Outer half of a pool robot's side arm; one shape serves both sides, 40,000 a year.
- Datum: the arm plate's inner face and the drive axis. The roller's axis is 73.5 mm along.
- Meets the plate 5 mm up, on an outline of 41.5 mm radius round the drive axis, 40 mm round the roller's, and a 60 mm bar between.
- Covers three gears, 3.4 to 11.2 mm up, at 0, 33 and 73.5 mm; tip radii 16.5, 19.5 and 24 mm.
- Carries the middle gear: bore 8.16 mm, load 107 N. The plate has a 7.9 mm blind hole on its axis, 2.2 to 3.2 mm up; a 2.9 x 9.5 mm screw comes through the hole's floor into the journal.
- Three 3.5 x 13 mm screws, 22.8 mm from the drive axis at 90, 180 and 270 degrees, hold arm and plate to the hull.
- A 56 mm cover, 4 mm thick, hides them. A 2.9 x 6.5 mm screw on the drive axis holds it, with 1.6 mm of cover under the head.
- A 45 mm hub turns outside the roller end; its 13 mm stem passes inside. Its face, 24.5 mm up, must touch walls first.
- Floods; air must escape.

Wells, gear journal and cover seat all lie along one direction, so a single ABS moulding with 2 mm walls can hold them.

The middle gear is pushed the same way by both its neighbours, hence the 107 N. Its journal is moulded on, 7.85 mm at the tip, and ends in the plate's hole. Held at both ends over about 9 mm, it sees some 5 MPa. A shoulder stops the gear 0.3 mm above its place and the plate 0.2 mm below it, so it has 0.5 mm of play.

The screw wells reach down to a 2.2 mm floor on the plate, so 8.6 mm of each screw is left for the hull. They pass the first gear by 0.9 mm.

A 57 mm pocket, 3.5 mm deep, takes the cover, and a post on the drive axis takes its screw. The drive end stands 20 mm high, below the hub's face. At the roller end a 14.4 mm hole passes the stem, and a low collar surrounds the hub. Ten 2.4 mm holes round the drive end let the air out.

The part in CadQuery (millimetres):

```python
"""Arm housing."""

import math
import cadquery as cq

WALL = 2.2
DRAFT = 1
SMALL_PILOT = 2.3
SMALL_BOSS = 6.2
LARGE_HOLE = 3.9
LEAD_IN = 0.6
COVE = 1
RIB_COVE = 0.8
MODULE = 1.5
PINION_Z = 20
IDLER_Z = 24
GEAR_Z = 30
GEAR_FACE = (3.4, 11.2)
IDLER_X = MODULE * (PINION_Z + IDLER_Z) / 2
ARM_L = IDLER_X + MODULE * (IDLER_Z + GEAR_Z) / 2
HUB_R, HUB_H, DISC_R, DISC_H, BAR_R, BAR_H, SEAM_H = 41.5, 20, 40, 9.5, 30, 15.5, 5
ROUND_CAP_R = 28
GREY_R = 22.5
GREY_COLLAR = 3
DIMPLES, DIMPLE_D, DIMPLE_R, DIMPLE_PITCH = 10, 2.4, 34, 27
ARM_SCREW_R, ARM_SCREW_ANGLES, JOURNAL_D = 22.8, (90, 180, 270), 8


def lean(height, angle=DRAFT):
    return abs(height) * math.tan(math.radians(angle))


def polar(r, angle):
    return r * math.cos(math.radians(angle)), r * math.sin(math.radians(angle))


def post(d, root, tip, draft=DRAFT, at=((0, 0),)):
    """Drafted bosses or cored holes from their root to their tip, where they are d across."""
    height = abs(tip - root)
    return cq.Workplane().newObject([
        cq.Solid.makeCone(d / 2 + lean(height, draft), d / 2, height, cq.Vector(x, y, root), cq.Vector(0, 0, tip - root))
        for x, y in at
    ])


def turned(*corners):
    """A profile of (radius, height) corners revolved about z."""
    return cq.Workplane("XZ").polyline(corners).close().revolve(360, (0, 0, 0), (0, 1, 0))


ARM_SCREWS = [polar(ARM_SCREW_R, a) for a in ARM_SCREW_ANGLES]


def arm_body(inset=0):
    low = SEAM_H - bool(inset)
    height = BAR_H - inset - low
    end_r = BAR_R - inset - lean(BAR_H - SEAM_H, 12) + lean(height, 12)
    outline = cq.Sketch().rect(ARM_L + 2 * end_r, 2 * end_r).vertices().fillet(end_r - 0.01)
    bar = cq.Workplane("XY", origin=(ARM_L / 2, 0, low)).placeSketch(outline).extrude(height, taper=12)
    if inset:
        bar = bar.faces(">Z").edges().fillet(COVE)
    hub = (
        turned((0, low), (HUB_R - inset, low), (HUB_R - 0.6 - inset, HUB_H - inset), (0, HUB_H - inset))
        .edges(">Z").fillet(5 - inset)
    )
    disc = (
        turned((0, low), (DISC_R - inset, low), (DISC_R - 0.2 - inset, DISC_H - inset), (0, DISC_H - inset))
        .edges(">Z").fillet(3 - inset)
        .translate((ARM_L, 0, 0))
    )
    return bar.union(hub).union(disc)


CAP_FLOOR, CAP_GAP = 16.5, 0.5  # the gap takes the vestige of the cap's gate
DIMPLES_AT = [polar(DIMPLE_R, 180 + DIMPLE_PITCH * (k - (DIMPLES - 1) / 2)) for k in range(DIMPLES)]

well = ROUND_CAP_R + CAP_GAP + 2
well_wall = (
    turned((0, CAP_FLOOR - 2), (well, CAP_FLOOR - 2), (well + 0.1, HUB_H - 2), (well + 2, HUB_H - 2), (well + 2, HUB_H - 1), (0, HUB_H - 1))
    .edges("%CIRCLE").edges(cq.selectors.RadiusNthSelector(1)).fillet(COVE)
)

# the collar in which the grey hub turns
collar = (
    turned((GREY_R + 0.8, -0.5), (GREY_R + 3.2, -0.5), (GREY_R + 3, GREY_COLLAR), (GREY_R + 0.9, GREY_COLLAR))
    .edges("%CIRCLE").edges(cq.selectors.RadiusNthSelector(2)).fillet(0.8)
    .translate((ARM_L, 0, BAR_H))
)

# the foot of the bar, where it rises from the disc
bar_foot = cq.selectors.BoxSelector(
    (0, -BAR_R - 2, DISC_H - 0.1), (ARM_L + BAR_R + 2, BAR_R + 2, DISC_H + 0.1), boundingbox=True
)

idler = [(IDLER_X, 0)]
housing = (
    arm_body()
    .edges(bar_foot).fillet(RIB_COVE)
    .cut(arm_body(2))
    .union(well_wall)
    # wells and journal
    .union(post(10.4, CAP_FLOOR - 1, WALL, at=ARM_SCREWS))
    .union(post(JOURNAL_D - 0.15, BAR_H, WALL + LEAD_IN, 0.6, at=idler))
    .union(post(JOURNAL_D - 0.15 - 2 * LEAD_IN, WALL + LEAD_IN, WALL, 45, at=idler))
    .union(post(JOURNAL_D + 1.6, HUB_H - 1.5, GEAR_FACE[1] + 0.3, at=idler))
    .cut(post(SMALL_PILOT - 0.2, WALL, HUB_H - 2.5, 0.6, at=idler))
    .union(post(SMALL_BOSS, CAP_FLOOR - 1, GEAR_FACE[1] + 0.3))
    .union(collar)
    .cut(post(2 * (ROUND_CAP_R + CAP_GAP), HUB_H + 1, CAP_FLOOR))
    .cut(cq.Workplane().circle(SMALL_PILOT / 2).extrude(HUB_H))
    .cut(post(7.2, CAP_FLOOR + 1, 2 * WALL, at=ARM_SCREWS))
    .cut(cq.Workplane().pushPoints(ARM_SCREWS).circle(LARGE_HOLE / 2).extrude(6))
    .cut(cq.Workplane().center(ARM_L, 0).circle(7.2).extrude(HUB_H))
    .cut(post(DIMPLE_D, HUB_H + 1, HUB_H - 0.8, 20, at=DIMPLES_AT))
    # they run through the wall, and let the arm's air out
    .cut(cq.Workplane().pushPoints(DIMPLES_AT).circle(DIMPLE_D / 2).extrude(HUB_H))
)

result = housing
```
